- Job: carry cable bundles across the gap between a wall and a cable tray inside a machine's drive room.
- Datum: the wall's inner face. The tray's edge is 550 mm from it. That edge is folded down 25 mm.
- The bundles leave the wall by a 22 mm hole, 5 to 33 mm above the tray's face.
- There is room for two bundles side by side, 32 mm apart as on the tray. Each is tied down at least every 150 mm.
- Plugs are drawn through the hole, so the first 200 mm behind the wall stay free.
- Load: up to 5 kg of cable. Nothing else supports the arm between tray and wall.
- Dry, with some oil mist.
- 180 a year.

The arm can only hang from the tray, so it is a cantilever. Leaving 200 mm free at the wall makes it 350 mm long. As a flat strip of 2 mm sheet, 84 mm wide, it would sag about 22 mm under 5 kg of cable. With both long edges folded down 25 mm it sags about 0.1 mm, and the cables lie on a smooth face between two rounded edges. They leave for the hole over the free end, where a square cut edge could chafe them, so its upper edge is rounded to 1 mm.

I cut it by laser from DC01, round the upper edge of the free end, fold it twice and weld its other end to the tray's folded edge, which is equally deep. It is zinc plated together with the tray.

Three rows of slots, 140 mm apart, take the ties. Each row has three slots of 5 x 8 mm at a pitch of 32 mm, so that every bundle has one on each side. The first row is 20 mm from the free end, and the bundles have 220 mm in which to bend up to the hole.

The model, in build123d:

```python
"""Tie arm. Reaches from a tray toward a hole in the front wall.

x = 0 is the wall's outer face, 60 mm in front of the inner face from which the brief measures.
z = 0 is the face that carries the cables, level with the tray's.
"""

import math
from build123d import *

X = Vector(1, 0, 0)
Y = Vector(0, 1, 0)
Z = Vector(0, 0, 1)
SHEET = 2
LANE_PITCH = 32
TIE_SLOT = (5, 8)
RACK_X = (610, 790)
RACK_FOLD = 25
TIE_ARM_X, TIE_ARM_W, TIE_ARM_ROWS = (260, RACK_X[0]), 84, (280, 420, 560)
HERE = Location()
CUT = Mode.SUBTRACT


def at(point, way=Z, across=None):
    """The place at a point whose z runs along way and whose x runs along across."""
    way = Vector(way).normalized()
    across = (Y if abs(way.X) > 0.9 else X) if across is None else across
    return Location(Plane(Vector(point), x_dir=across - way * across.dot(way), z_dir=way))


def both(half, middle=0):
    return middle - half, middle + half


def corners(us, vs):
    return [(us[0], vs[0]), (us[1], vs[0]), (us[1], vs[1]), (us[0], vs[1])]


def bends(points, radius):
    """Start, middle and end of the bend at each corner of a polyline, each with the direction there."""
    points, found = [Vector(p) for p in points], []
    for a, b, c in zip(points, points[1:], points[2:]):
        u, v = (b - a).normalized(), (c - b).normalized()
        half = math.radians(u.get_angle(v)) / 2
        back, rise = radius * math.tan(half), radius / math.cos(half) - radius
        found.append([(b - u * back, u), (b + (v - u).normalized() * rise, (u + v).normalized()), (b + v * back, v)])
    return [[(points[0], (points[1] - points[0]).normalized())], *found, [(points[-1], (points[-1] - points[-2]).normalized())]]


def track(points, radius, shift=0, normal=Z):
    """Lines and arcs along a polyline with rounded corners, shifted sideways in the plane square to normal."""
    knots = [[p + normal.cross(way) * shift for p, way in bend] for bend in bends(points, radius)]
    edges = []
    for before, bend in zip(knots, knots[1:]):
        if (bend[0] - before[-1]).length > 1e-4:
            edges.append(Edge.make_line(before[-1], bend[0]))
        if len(bend) == 3:
            edges.append(Edge.make_three_point_arc(*bend))
    return edges


def folded(points, t, run, radius=None):
    """Sheet bent along a polyline (its middle line) and drawn out by the vector run; the inside radius is t unless given."""
    left, right = (track(points, (radius or t) + t / 2, shift, run.normalized()) for shift in both(t / 2))
    ends = [Edge.make_line(left[0] @ 0, right[0] @ 0), Edge.make_line(left[-1] @ 1, right[-1] @ 1)]
    add(Solid.extrude(Face(Wire([*left, *right, *ends])), run))


def flanged(outline, t, heights, place=HERE):
    """A sheet on z = 0 with its edges folded up, radius t. The outline is the outside, anticlockwise; one height an edge, 0 for none."""
    points = [Vector(*p, 0) for p in outline]
    heights = heights if isinstance(heights, tuple) else (heights,) * len(points)
    ways = [(b - a).normalized() for a, b in zip(points, points[1:] + points[:1])]
    backs = [2 * t * bool(h) for h in heights]
    flat = [p + (ways[k] * backs[k - 1] - ways[k - 1] * backs[k]) / ways[k - 1].cross(ways[k]).Z for k, p in enumerate(points)]
    gaps = [t / 2 * bool(heights[k - 1] and heights[k] and ways[k - 1].get_angle(ways[k]) < 45) for k in range(len(points))]  # a slit between flanges at a blunt corner
    ears = [max(t * math.tan(math.radians(ways[k - 1].get_angle(ways[k])) / 2) - 0.2, 0) * bool(heights[k - 1] and heights[k]) for k in range(len(points))]
    with BuildPart() as sheet:
        extrude(Face(Wire.make_polygon(flat)), t, dir=Z)
        for k, (a, b) in enumerate(zip(flat, flat[1:] + flat[:1])):
            if heights[k]:
                a, b = a + ways[k] * gaps[k], b - ways[k] * gaps[(k + 1) % len(points)]
                out, after = ways[k].cross(Z), ears[(k + 1) % len(points)]
                folded([a + Z * t / 2, a + out * 1.5 * t + Z * t / 2, a + out * 1.5 * t + Z * heights[k]], t, b - a)
                with Locations(at(a + out * 2 * t - ways[k] * ears[k] + Z * 3 * t, Z, ways[k])):  # closes the corners above the relief
                    Box((b - a).length + ears[k] + after, t, heights[k] - 3 * t, align=Align.MIN)
    add(place * sheet.part)


def tie_slots(points, along, normal, lanes=1):
    """A row of slots through a sheet at each point: one on each side of every lane."""
    with Locations(*[at(p, normal, along.cross(normal)) for p in points]), GridLocations(LANE_PITCH if lanes > 1 else LANE_PITCH / 2, 0, lanes + 1, 1):
        Box(*TIE_SLOT, 12, mode=CUT)


with BuildPart() as arm:
    flanged(corners(TIE_ARM_X, both(TIE_ARM_W / 2)), SHEET, (RACK_FOLD, 0) * 2, Rot(180, 0, 0))
    fillet(arm.edges().filter_by(Axis.Y).group_by(Axis.X)[0].sort_by(Axis.Z)[-1], 1)  # the cables leave over this edge
    tie_slots([X * x for x in TIE_ARM_ROWS], X, Z, 2)

result = arm.part
```
